Needed: 1,200 landing legs a year for a spraying drone that weighs up to 28 kg. Each leans 22° from upright between a socket at the top and a tee on the skid. Both have 20.1 mm pinch bores, with their seats 398 mm apart; the socket covers the top 40 mm. A third pinch clamp, 22 mm high, grips the leg from 216 mm above its lower end and hangs part of the tank on it. In a hard landing the skid pushes each leg straight up with 137 N, acting 138 mm outboard of the socket's mouth. Legs get bent in service, and crews swap them in the field.

The worst bending is at the socket's mouth: 137 x 0.138 = 19 N m. A 20 x 1 mm tube has a section modulus of 270 mm³, so it sees 70 MPa. In 6061-T6, with yield at about 240 MPa, that leaves a factor of more than three. It weighs about 64 g.

All three neighbours pinch the tube, so it needs no holes, and none weaken it where it bends. It is sawn to 398 mm and anodised against fertiliser. Both ends are the same, so a crew cannot fit it the wrong way round. A plain cut length is also the cheapest spare to keep for a part that is expected to be bent.

The part in CadQuery (millimetres):

```python
"""Leg."""

import math
import cadquery as cq

ARM_Z = 425
PLATE_T, PLATE_GAP = 2, 42
PLATE_OUT = PLATE_GAP / 2 + PLATE_T
TUBE_WALL = 1
LEG_D = 20
LEG_SPLAY = 22
SKID_Z = 16
SOCKET_SEAT = 8
TEE_SEAT = 10
LEG_TOP = (ARM_Z - PLATE_OUT - SKID_Z) / math.cos(math.radians(LEG_SPLAY))
LEG_L = LEG_TOP - SOCKET_SEAT - TEE_SEAT

result = (
    cq.Workplane("XY")
    .circle(LEG_D / 2)
    .circle(LEG_D / 2 - TUBE_WALL)
    .extrude(LEG_L)
)
```
